Users look through this cover to see whether a 7,500 rpm rotor has stopped, and it must hold back a loose 3.2 g tube flying at 31 m/s. Taking heights from the bench and y rearward from the rotor axis, the rotor's rim is at z 97, radius 34.

The lid swings 100° on a 2 mm pin at y 70, z 54.5, between housing cheeks at x ±6.9 to 9 and outside ±21.2; a shelf at z 49.9 stops it. It lands on a saddle-shaped seat, at z 47 in front and z 84 at the sides. A 7 mm wide catch holds it there, underside at z 52, nose at y −85.4, withdrawing 3 mm rearward. Two pins at x ±55, y −48.5 push up with 1.4 N each, and the rim presses a switch plunger at x −31.3, y −76.5. It is wiped with 70% ethanol. Yearly need: 20,000.

The loose tube carries ½ × 0.0032 × 31² = 1.5 J, so I choose polycarbonate, which is clear and tough, injection moulded with a 2.2 mm wall.

The top is a shallow dome of 135 mm radius with 20 mm shoulders. It passes 10 mm above the rotor's rim. The lower edge follows the saddle seat but stands 0.5 mm further off at the sides, so the nose lands first and the lid cannot rock on its flanks.

At the front a 9 mm wide lip lies under the catch and overlaps it by 1.5 mm. A window above the lip lets the catch in. The lift pins press the lip up against the catch, which takes out the play.

Three knuckles with 2.2 mm bores turn freely on the pin. Thin ribs above them rest on the housing's shelf when the lid is open. Repeated ethanol wiping still has to be tested.

The model, in CadQuery:

```python
"""Lid. As it lies when shut."""

import cadquery as cq
from math import cos, radians, sin, tan

half_w, nose, tail, mid_y, back_y, seam_z = 81, 99.5, 83.5, -5, 67.5, 9
side_lean, nose_lean, tail_lean, back_lean = 0.12, 0.28, 0.1, 0.04
wall = 2.2
ledge_w = 5
seat_tilt = 0.046
seat_line = [(0, 51), (19, 52.5), (31, 58.5), (44, 71), (56, 80.5), (68, 84), (90, 85)]  # x, z
lid_top = 114
crown_r = 135
shoulder_r = 20
lid_gap = 0.3
hinge_y = 70
hinge_z = 54.5
pin_d = 2
knuckle_r = 3.3
lid_line = [(x, z + 0.5 * (x > 40)) for x, z in seat_line]  # the rim's sides stand further off the seat, so that the nose lands first
knuckles = [(-21, -9.2), (-6.6, 6.6), (9.2, 21)]
lugs = [(-19.5, -11.5, 88), (-5.7, 5.7, 77), (11.5, 19.5, 88)]  # x from, x to, top
cradle_x = 28
catch_z = 52
catch_top = 57.2
lip_w, lip_y, lip_z = 9, -83.9, catch_z - 0.25


def pad(at, w, l, z0, z1, taper):
    """A drafted rib: w by l at z0, wider down toward z1."""
    h = z0 - z1
    grow = h * tan(radians(taper))
    return cq.Workplane("XY", origin=(*at, z1)).rect(w + 2 * grow, l + 2 * grow).extrude(h, taper=taper)


def prism(points, x0, x1):
    """A side profile (y, z), drawn along X."""
    return cq.Workplane("YZ", origin=(x0, 0, 0)).polyline(points).close().extrude(x1 - x0)


def back_at(z):
    return back_y - back_lean * (z - seam_z)


def egg(z, inset, step):
    """The shell's outline as it is at z; step shortens its nose."""
    rise = z - seam_z
    a, front, rear = half_w - side_lean * rise - inset, nose - nose_lean * rise - inset - step, tail - tail_lean * rise - inset
    limit = back_at(z) - inset
    turns = [radians(t) for t in range(0, 360, 15)]
    points = [cq.Vector(a * sin(t), min(mid_y + (rear if cos(t) > 0 else front) * cos(t), limit), z) for t in turns]
    return cq.Wire.assembleEdges([cq.Edge.makeSpline(points, periodic=True, parameters=list(range(len(points) + 1)))])


def above_saddle(half, drop, tilt=0):
    """All that lies over a swept curve, which is first offset down by drop."""
    line = [(-x, z) for x, z in half[:0:-1]] + half
    curve = cq.Edge.makeSpline([cq.Vector(x, z, 0) for x, z in line])
    points = []
    for k in range(25):
        p, t = curve.positionAt(k / 24), curve.tangentAt(k / 24)
        points.append((p.x + t.y * drop, p.y - t.x * drop))
    outline = (
        cq.Workplane("XZ", origin=(0, -120, -120 * tilt))
        .spline(points)
        .lineTo(points[-1][0], 150)
        .lineTo(points[0][0], 150)
        .close()
        .val()
    )
    face = cq.Face.makeFromWires(outline)
    return cq.Workplane(obj=cq.Solid.extrudeLinear(face, cq.Vector(0, 240, 240 * tilt)))


def pin_bore(d, x0=-cradle_x, x1=cradle_x):
    return cq.Workplane("YZ", origin=(x0, hinge_y, hinge_z)).circle(d / 2).extrude(x1 - x0)


def dome(inset):
    """The lid as a solid, inset from its skin."""
    body = cq.Solid.makeLoft([egg(z, inset, ledge_w) for z in (40, 120)], True)
    # The ball's seam points down, clear of the crown
    ball = cq.Workplane(cq.Plane((0, 0, lid_top - crown_r), (0, 0, -1), (0, -1, 0))).sphere(crown_r - inset)
    return cq.Workplane(obj=body).intersect(ball).faces("%SPHERE").edges().fillet(shoulder_r - inset)


def lip_window():
    # The window over the lip, which the catch enters
    return prism([(-130, lip_z), (-81, lip_z), (-81, catch_top + 0.4), (-130, catch_top + 0.4)], -lip_w / 2, lip_w / 2)


def lid_lip():
    return prism([(-86.5, lip_z), (lip_y, lip_z), (lip_y, lip_z - 0.6), (-86.8, lip_z - 4.2), (-87.5, lip_z - 4.2)], -lip_w / 2, lip_w / 2)


def lid_hinge():
    """Three knuckles, each on a web and two ribs; when the lid is open, the ribs lie on the cradle's shelf."""
    front, rear, crown = hinge_y - knuckle_r, hinge_y + knuckle_r, hinge_z + knuckle_r
    hinge = cq.Workplane()
    for x0, x1 in knuckles:
        hinge = hinge.union(prism([(62, 50), (front + 1, 50), (front + 1, crown - 1), (hinge_y, crown), (62, crown + 0.6)], x0, x1))
    hinge = hinge.intersect(above_saddle(lid_line, -lid_gap, seat_tilt))
    for x0, x1 in knuckles:
        hinge = hinge.union(pin_bore(2 * knuckle_r, x0, x1))
        hinge = hinge.union(prism([(front, hinge_z), (hinge_y, hinge_z), (hinge_y, crown), (front - 0.05, crown)], x0, x1))
    for x0, x1, top in lugs:
        rib = [(60, crown), (hinge_y, crown), (hinge_y, hinge_z), (rear, hinge_z), (rear - 0.08, hinge_z + 9), (back_at(top) + 2, top - 1), (60, top + 1)]
        for x in (x0 + 0.7, x1 - 0.7):
            hinge = hinge.union(prism(rib, x0 - 1, x1 + 1).intersect(pad((x, 66), 1.2, 16, top + 2, hinge_z, 0.5)))
    return hinge


lid = (
    dome(0)
    .intersect(above_saddle(lid_line, -lid_gap, seat_tilt))
    .union(lid_hinge())
    .cut(dome(wall))
    .union(lid_lip())
    .cut(lip_window())
    .cut(pin_bore(pin_d + 0.2))
)

result = lid
```
